In a small prosthetic hand a bellows pushes, a coil spring pushes back, and a link works the thumb. One sliding piece has to join the three.

- Everything lies on the forearm's axis; x is measured from the wrist seam toward the elbow, with the hand shut.
- Guide: a 9.3 mm bore from x = -6.5 to 10.5.
- Spring: 15.6 mm inside, 18 mm outside, round the guide. Its rear end is at x = 21 and presses with 23 to 27 N.
- Bellows: its closed end, 26 mm across, is bonded on at x = 23. A cone in the middle, 8 mm wide and 1.2 mm high, centres it.
- Link: 3 mm thick, 5 mm wide, on a 2 x 8 mm pin across the axis at x = -0.9. It slants up to 13 degrees.
- Stroke: 8.1 mm toward the fingers.
- If the thumb is held, the bellows can push with 155 N, and the slanting link then carries about 135 N.
- Damp; no grease. 40 a year.

A rod with a plate does it. PA12 slides dry in its guide and does not rust, and sintering makes rod, fork and plate as one piece. Only the pin's hole is drilled.

The rod is 9 mm, with 0.3 mm of play. At rest 14 mm of it are in the guide, and at full stroke all 17 mm, when the spring presses hardest.

The plate is 27 mm across and 2 mm thick, so the bellows' end lies on it fully. A step of 15 mm in front of it centres the spring. After 8.1 mm that step still clears the guide by 0.9 mm, so the stroke ends elsewhere. A shallow recess in the rear takes the bellows' cone and some glue.

The fork's slot is 3.7 mm wide and open above and below, so nothing limits the link's slant. It leaves two cheeks of about 2.6 mm. The 8 mm pin bears on 2.15 mm of each, so 135 N press them with some 16 MPa.

CAD program (FreeCAD, mm):

```python
"""Pusher."""

import math
import FreeCAD as App
import Part
from FreeCAD import Vector

GLUE = 0.15
PLAY = 0.35  # each side of the link in the fork's slot
LEAD_IN = 0.5
PIVOT_X, PIVOT_Z = -25, -5
LEVER = 10
LEVER_LEAN = 15
EYE_R = 3
LINK_L, LINK_T, LINK_R, LINK_ROOM = 22, 3, 2.5, 0.7
LINK_PIN_D = 2
PIN_PLAY = 0.1
ROD_D = 9
SPRING_SEAT_X = -4
SPRING_L = 25
PILOT_D, PILOT_L, PLATE_D, PLATE_T = 15, 1.5, 27, 2
STUB_D, STUB_L = 8, 1.2  # a low cone on the closed end centres it


def lever_pin(opening):
    a = math.radians(LEVER_LEAN - opening)
    return PIVOT_X + LEVER * math.sin(a), PIVOT_Z + LEVER * math.cos(a)


def fork_x(opening):
    x, z = lever_pin(opening)
    return x + math.sqrt(LINK_L**2 - z**2)


FORK_Y = LINK_T / 2 + PLAY
PLATE_X = SPRING_SEAT_X + SPRING_L


def turned(points):
    """The outline (x, r), revolved about the x axis."""
    outline = [Vector(x, 0, r) for x, r in points]
    face = Part.Face(Part.makePolygon(outline + outline[:1]))
    return face.revolve(Vector(0, 0, 0), Vector(1, 0, 0), 360)


def stub(face, grow=0):
    """The outline of the low cone that centres a bellows, from its foot to the axis; it points to +x."""
    return [(face, STUB_D / 2 + grow), (face + STUB_L + grow, STUB_D / 2 - 1.5 * STUB_L), (face + STUB_L + grow, 0)]


nose, rod, back, pilot, rim = fork_x(0) - EYE_R, ROD_D / 2, PLATE_X + PLATE_T, PILOT_D / 2, PLATE_D / 2
pusher = turned([(nose, 0), (nose, rod - LEAD_IN), (nose + LEAD_IN, rod), (PLATE_X - PILOT_L, rod), (PLATE_X - PILOT_L, pilot - LEAD_IN), (PLATE_X, pilot), (PLATE_X, rim),
                 (back - LEAD_IN, rim), (back, rim - LEAD_IN), *((-x, r) for x, r in stub(-back, GLUE))])
slot = Part.makeBox(EYE_R + LINK_R + LINK_ROOM, 2 * FORK_Y, 2 * ROD_D, Vector(nose, -FORK_Y, -ROD_D))
pin_hole = Part.makeCylinder((LINK_PIN_D + PIN_PLAY) / 2, 2 * ROD_D, Vector(fork_x(0), -ROD_D, 0), Vector(0, 1, 0))
pusher = pusher.cut(slot).cut(pin_hole).removeSplitter()

result = pusher
Part.show(result)
```
